- Covers the open slot of a 542 mm long linear module against dust, drips and dropped screws, while a carriage travels along it.
- The slot is 40 wide. Magnets 3 mm wide lie flush in the body's top at 23 mm either side of the slot's middle, and hold the strip down.
- Inside the carriage the strip runs over a saddle: it rises 9.5 mm and comes down again within 128 mm, on radii of 40 mm.
- At each end a clamp holds it with two M3 screws, 30 mm apart and 5 mm in from the body's end.
- The carriage moves at up to 500 mm/s, for 5,000 km.
- One per robot, 150 a year.

The magnets settle the width: 50 mm covers them fully and laps the slot by 5 mm a side. They also rule out plastic and soft austenitic sheet. Hard-rolled 301 spring steel is magnetic enough to be held and resists rust.

Thickness is set by the saddle. Bending stress is E × t / 2R, so 0.15 mm on a 40 mm radius gives about 360 MPa. At 0.5 mm it would be about 1,200 MPa at every pass. Fatigue over the full distance is still to be tested.

The strip is cut flat and springs into its wave when fitted. The wave uses up about 2.3 mm, so the flat length is about 544 mm for a 542 mm body.

The four end holes are 4.5 mm for M3 screws. That play lets the fitter lay the strip straight before clamping.

The part in build123d (millimetres):

```python
"""Y sealing strip, drawn as it lies sprung over the carriage, not flat.

The origin is under the carriage's middle, level with the body's underside.
y runs along the body, whose ends are at -269 and 273; z is up, with the body's top at 64.
"""

import math
from build123d import *

CLEAR = {2: 2.4, 3: 3.4, 4: 4.5, 5: 5.5, 6: 6.6}
LONG = 542
BODY_H = 64
BLOCK_T = 15
STRIP_W = 50
STRIP_T, STRIP_LIFT, STRIP_R, STRIP_ANGLE, STRIP_FOOT = 0.15, 9.5, 40, 15, 64
CLAMP_SCREW_X = 15
CLAMP_SCREW_Y = 5
Y_AT = 284
UP = (0, 0, 1)
RIGHT = (1, 0, 0)
BACK = (0, 1, 0)
BELOW = (Align.CENTER, Align.CENTER, Align.MAX)
CUT = Mode.SUBTRACT


def at(point, axis=UP):
    """A place whose z points along axis."""
    return Location(Plane(origin=point, x_dir=BACK if axis[0] else RIGHT, z_dir=axis))


def holes(points, face, d, depth, lead_in=0):
    """Holes into a face that looks along face."""
    with Locations(*[at(p, face) for p in points]):
        Cylinder(d / 2, depth, align=BELOW, mode=CUT)
        if lead_in:
            Cone(d / 2, d / 2 + lead_in, lead_in, align=BELOW, mode=CUT)


STRIP_RAMP = (STRIP_LIFT - (2 * STRIP_R + STRIP_T) * (1 - math.cos(math.radians(STRIP_ANGLE)))) / math.sin(math.radians(STRIP_ANGLE))
STRIP_CREST = STRIP_FOOT - (2 * STRIP_R + STRIP_T) * math.sin(math.radians(STRIP_ANGLE)) - STRIP_RAMP * math.cos(math.radians(STRIP_ANGLE))


def strip_line(start, end, above):
    """The strip's way over the carriage, so far above its underside."""
    z, hollow, crown = BODY_H + above, STRIP_R + STRIP_T - above, STRIP_R + above
    last = Line((start, z), (-STRIP_FOOT, z))
    for radius, turn, run in ((hollow, 1, STRIP_RAMP), (crown, -1, 2 * STRIP_CREST), (crown, -1, STRIP_RAMP), (hollow, 1, end - STRIP_FOOT)):
        arc = JernArc(last @ 1, last % 1, radius, turn * STRIP_ANGLE)
        last = Line(arc @ 1, arc @ 1 + (arc % 1) * run)


def strip_ends(length, carriage):
    return BLOCK_T - carriage, BLOCK_T + length - carriage


length = LONG
carriage = Y_AT

start, end = strip_ends(length, carriage)
with BuildPart() as part:
    with BuildSketch(Plane.YZ):
        with BuildLine():
            strip_line(start, end, 0)
            strip_line(start, end, STRIP_T)
            for y in (start, end):
                Line((y, BODY_H), (y, BODY_H + STRIP_T))
        make_face()
    extrude(amount=STRIP_W / 2, both=True)
    holes([(x, y, BODY_H + STRIP_T) for x in (-CLAMP_SCREW_X, CLAMP_SCREW_X) for y in (start + CLAMP_SCREW_Y, end - CLAMP_SCREW_Y)], UP, CLEAR[4], STRIP_T)

result = part.part
```
